The right wall of a tape robot's picker guides cartridges 105.4 mm wide and joins the picker's floor to its cover. Count x and y from the turn axis, which lies on the cartridge's middle line, with the mouth at y = -79, and z from the floor's top. The 0.8 mm cover lies at z = 26.4; the floor's edge is at x = 59.5. Floor and cover have screw holes for 2.5 mm thread-forming screws at x = 56.1, y = 30, -26 and -68.5, and the cover has slots of 3.3 x 4.5 mm at y = 24.5, -31.5 and -63. A circuit board across the rear, its front face at y = 60, is held by an 8 mm long screw at x = 53.5, z = 22.5. Cartridges may arrive 1 mm off; fully in, they end at y = 23. Pulled in by the far edge with 30 N, one presses on the wall with about 16 N. 3,000 a year.

A long guide with bosses, pegs and a lead-in is a moulding; I take polycarbonate, which stays straight and holds thread-forming screws.

The guide face is at x = 53.2, 0.5 mm from a centred cartridge. Over the first 12 mm at the mouth it opens by a further 1.2 mm, which catches 1.7 mm of error. A web, 2.4 mm thick at the top and 1.9 mm at the floor, runs the full height, and a 2 mm flange at the top stiffens it against the 16 N and carries the cover. The web's draft leans away from the cartridge, so the passage is nowhere narrower than at the top.

Three bosses, 5.4 mm across at the top and 4.9 mm at the floor, run from floor to cover. Each is cored from both ends, so one boss takes a floor screw and a cover screw. Pegs of 3 x 4 mm locate the cover in its slots before the screws go in. At the rear a block hangs from the flange for the board's screw; a side pin in the mould forms its hole, 7.2 mm deep. The block reaches 2.7 mm inside the guide face, but it starts at y = 51, 28 mm behind the cartridge.

The part in CadQuery (millimetres):

```python
"""Right wall. x and y count from the turn axis; the floor's top is at z = 19 here, not 0."""

import math
import cadquery as cq

RIB_DRAFT = 0.6
WAFER_LONGER = 8
WAFER_PILOT = 2.1
BOARD = 1.6
FLOOR_TOP = 19
COVER_UNDER = 45.4
COVER = 0.8
MOUTH = -79
SIDE = 59
BOARD_Y = 60
CARTRIDGE_WIDE = 105.4
SLEEVE = CARTRIDGE_WIDE / 2 + 0.5
RAMP = 1.2
RAMP_LONG = 12
BOSS_X, BOSS_D, BOSS_YS, PEG_YS, PEG = 56.1, 5.4, (30, -26, -68.5), (24.5, -31.5, -63), (3, 4)
PICKER_BOARD_SCREWS = [(-47, 41.5), (53.5, 41.5)]


def pilots(plane, centres, depth):
    """Cored holes for thread-forming screws; they narrow from the mouth."""
    return plane.pushPoints(centres).circle((WAFER_PILOT + 0.06) / 2).extrude(depth, taper=RIB_DRAFT)


RAIL_FLANGE = COVER_UNDER - 2
WALL_MIDDLE = (FLOOR_TOP + COVER_UNDER) / 2
BOARD_PILOT = BOARD_Y + BOARD - WAFER_LONGER - 0.8

boss_x, boss_z = PICKER_BOARD_SCREWS[1]
bosses = [(BOSS_X, y) for y in BOSS_YS]
guide = [(SLEEVE, BOARD_Y), (SLEEVE, MOUTH + RAMP_LONG), (SLEEVE + RAMP, MOUTH)]

flange = (
    cq.Workplane("XY", origin=(0, 0, RAIL_FLANGE))
    .polyline([*guide, (SIDE, MOUTH), (SIDE, 43.5), (boss_x + 3, 43.5), (boss_x + 3, BOARD_Y)])
    .close()
    .extrude(COVER_UNDER - RAIL_FLANGE)
)

wall_high = RAIL_FLANGE - FLOOR_TOP
wall_outline = [*guide, *((x + 2.4, y) for x, y in guide[::-1])]
wall_top = cq.Wire.makePolygon([cq.Vector(x, y, RAIL_FLANGE) for x, y in wall_outline], close=True)
wall_foot = wall_top.offset2D(-wall_high * math.tan(math.radians(RIB_DRAFT)), "intersection")[0]
wall_foot = wall_foot.translate(cq.Vector(0, 0, -wall_high))
wall = cq.Workplane(obj=cq.Solid.makeLoft([wall_top, wall_foot], True))

screw_bosses = (
    cq.Workplane("XY", origin=(0, 0, RAIL_FLANGE))
    .pushPoints(bosses)
    .circle(BOSS_D / 2)
    .extrude(-wall_high, taper=RIB_DRAFT)
)
board_boss = (
    cq.Workplane("XY", origin=(boss_x, BOARD_Y - 4.5, COVER_UNDER))
    .rect(6, 9)
    .extrude(boss_z - 3 - COVER_UNDER, taper=RIB_DRAFT)
)
wall_pegs = (
    cq.Workplane("XY", origin=(0, 0, COVER_UNDER))
    .pushPoints([(BOSS_X, y) for y in PEG_YS])
    .rect(*PEG)
    .extrude(COVER + 0.2)
)

frame = flange.union(wall).union(screw_bosses).union(board_boss).union(wall_pegs)
for mouth in (FLOOR_TOP, COVER_UNDER):
    frame = frame.cut(pilots(cq.Workplane("XY", origin=(0, 0, mouth)), bosses, WALL_MIDDLE - mouth))
frame = frame.cut(
    pilots(cq.Workplane("XZ", origin=(0, BOARD_Y, 0)), [PICKER_BOARD_SCREWS[1]], BOARD_Y - BOARD_PILOT)
)

result = frame
```
